Solid rubber tyres for our paddy sprayer are moulded straight onto the wheel, and we need the hoop that carries the rubber.

From the axle, ten round spokes, 20 mm across with a 17 mm bore, end at a radius of 346.8 mm, one every 36°. The tread's radius is 400 mm. The rubber must be at least 25 mm thick under the tread, and it wraps 12 mm down both flanks. To part the rice, the hoop may be no more than 28 mm wide.

The mould presses the rubber on at 6 MPa. In the field the wheel carries 1,280 N. The spokes are already shut at their inner ends when they are welded to the hoop, so hot air in them needs a way out. Mud and water are constant. Quantity: 600 a year.

Moulding is harder on this hoop than driving. A box section of S355, 25 × 25 × 2 mm, gives the rubber three flat faces to grip and stays hollow and light.

Each wall spans 21 mm between its neighbours. Fully yielded, it bears 16 × 355 × 1 / 21² = 12.9 MPa, twice the moulding pressure. A 1.5 mm wall would bear only 6.6 MPa.

The rubber also squeezes the hoop as a whole. The thrust round it is 6 × 25 × 372 = 55,800 N, which makes 321 MPa in the section's 174 mm². That is 90% of yield, before any bending at the spokes, and too close to rely on. The mould must therefore back the hoop's inner face between the spokes, with pads at 347 mm radius.

The section is rolled into a hoop with 347 mm inside radius, which meets the spokes with 0.2 mm to spare, and 372 mm outside. That leaves 28 mm for the rubber. The joint is welded shut and dressed flush.

Ten 4 mm holes in the inner wall, one under each spoke, let the spokes breathe into the hoop during welding. They are set 4° round from the joint, so the joint itself lies just beside a spoke, clear of its bore.

CAD program (build123d, mm):

```python
"""Rim."""

from collections import namedtuple
from math import cos, radians, sin
from build123d import *

Tube = namedtuple("Tube", "w h wall length start end", defaults=(0, 0))


def polar(r, angle):
    return r * cos(radians(angle)), r * sin(radians(angle))


SPOKES = 10
RIM_R = 372
RIM_SEAM = 4
RIM = Tube(25, 25, 2, 0)
SPOKE_ANGLES = [k * 360 / SPOKES for k in range(SPOKES)]
RIM_VENT = 4
RIM_VENTS = [((*polar(RIM_R - RIM.w, a - RIM_SEAM), 0), (*polar(1, a - RIM_SEAM), 0)) for a in SPOKE_ANGLES]


def tube_section(tube):
    with BuildSketch() as section:
        if tube.h:
            RectangleRounded(tube.w, tube.h, 2 * tube.wall)
            RectangleRounded(tube.w - 2 * tube.wall, tube.h - 2 * tube.wall, tube.wall, mode=Mode.SUBTRACT)
        else:
            Circle(tube.w / 2)
            Circle(tube.w / 2 - tube.wall, mode=Mode.SUBTRACT)
    return section.sketch


def rod(d, start, way, length):
    return Solid.make_cylinder(d / 2, length, Plane(start, z_dir=way))


solid = False

with BuildPart() as p:
    section = tube_section(RIM).face()
    revolve(Plane.XZ * Pos(RIM_R - RIM.w / 2, 0) * (Face(section.outer_wire()) if solid else section), Axis.Z)
    if not solid:
        add([rod(RIM_VENT, Vector(mouth) - Vector(way), way, RIM.wall + 2) for mouth, way in RIM_VENTS], mode=Mode.SUBTRACT)

result = p.part
```
